A condenser coil needs an end plate on its right. It carries half of the coil's 4 kg, and keeps the fan's air from slipping past the fins.

Datum: the ends of the last fin's collars (1.1 mm beyond its face), the coil's mid-depth and its lower edge. The coil is 406.4 high and 40 deep. Its copper tubes, 9.52 mm and expanded to 9.85 after threading, run in two rows, 11 mm in front of and 11 mm behind mid-depth. Each row has 16 tubes at 25.4; the front row starts 6.35 up, the rear row 19.05. Their bends stick out 21.5 mm beyond the datum.

The wall to fix to is 63 mm behind mid-depth, with screw holes 38 mm outboard, at heights of 21 and 388. The hood's inner face is 33.8 mm in front. The case's side is 49.6 mm outboard. Outside air, damp, about 55 °C. 500 a year.

One folded angle both carries the coil and closes the gap beside it. I use 1 mm galvanised sheet, laser cut and folded once.

The web lies against the last fin's collars over the coil's full 406.4 mm. It runs from the wall behind to 33 mm in front of mid-depth, so only 0.8 mm stays open at the hood. Air has to go through the fins.

Its 32 tube holes are 9.85 mm. The tubes slip in with 0.33 mm of play and are then expanded, which grips the plate without brazing.

The flange points outward, away from the fins, and lies flat on the wall. At 46.6 mm wide it stops 3 mm short of the case's side. Two 4.5 mm holes, 38 mm out, put the screws beyond the tube bends, where a screwdriver reaches them from the front.

The zinc stays bare: the plate is part of the coil before that goes into the coated case.

CAD program (OpenSCAD, mm):

```openscad
// Right condenser plate.

$fn = 96;

CLEARANCE = 4.5;  // for the 4.2 screws
COOLER_W = 445;
COOLER_D = 200;
COOLER_IN = 45;
CASE_T = 1.2;
INNER_T = 1;
LID_PLAY = 0.5;
CASE_Z0 = CASE_T + LID_PLAY;
CASE_X = COOLER_W / 2 - CASE_Z0;
ROOM_X = CASE_X - CASE_T;
LOUVRE_H = 7;
HOOD_Y = COOLER_IN - COOLER_D + LOUVRE_H;
PARTITION_Y = -50;
LEDGE_Z = 324;
TUBE_PITCH = 25.4;
PACK_TUBES = 8;
COLLAR_D = 9.85;  // in fins and end plates: the hairpins are laced with play, and then expanded to it
ROW_PITCH = TUBE_PITCH * sin(60);
PACK_H = PACK_TUBES * TUBE_PITCH;
FIN_PITCH = 1.25;
FINS = 64;
STACKS = 4;
STACK_L = FINS * FIN_PITCH;
PACK_X = -150;
PACK_L = STACKS * STACK_L;
COND_Y = -113;
COND_Z = LEDGE_Z;
COND_SCREWS = [[208, 345], [208, 712]];
SIDES = [-1, 1];

web_x = PACK_X + PACK_L;
foot = PARTITION_Y - COND_Y;
front = HOOD_Y + 2 - COND_Y;
height = 2 * PACK_H;
flange_x = ROOM_X - 3 - web_x;
bend_r = INNER_T;  // inside the fold
eps = 0.01;

function arc(c, r, from, to, steps = 24) =
    [for (i = [0 : steps])
        let (a = from + (to - from) * i / steps)
        c + r * [cos(a), sin(a)]];

// Section of folded sheet: the web along y, the flange along x.
module folded(t, r) {
    c = [r + t, foot - r - t];
    polygon(concat(
        [[flange_x, foot]],
        arc(c, r + t, 90, 180),
        [[0, front], [t, front]],
        arc(c, r, 180, 90),
        [[flange_x, foot - t]]
    ));
}

// Tubes of the outer (-1) and inner (1) row, through the web.
module tube_holes(packs) {
    for (row = SIDES, k = [0 : packs * PACK_TUBES - 1])
        translate([-eps, row * ROW_PITCH / 2, (k + 0.5 + row / 4) * TUBE_PITCH])
            rotate([0, 90, 0])
                cylinder(d = COLLAR_D, h = INNER_T + 2 * eps);
}

// Screws through the flange.
module screw_holes() {
    for (p = COND_SCREWS)
        translate([p[0] - web_x, foot + eps, p[1] - COND_Z])
            rotate([90, 0, 0])
                cylinder(d = CLEARANCE, h = INNER_T + 2 * eps);
}

difference() {
    linear_extrude(height = height)
        folded(INNER_T, bend_r);
    tube_holes(2);
    screw_holes();
}
```
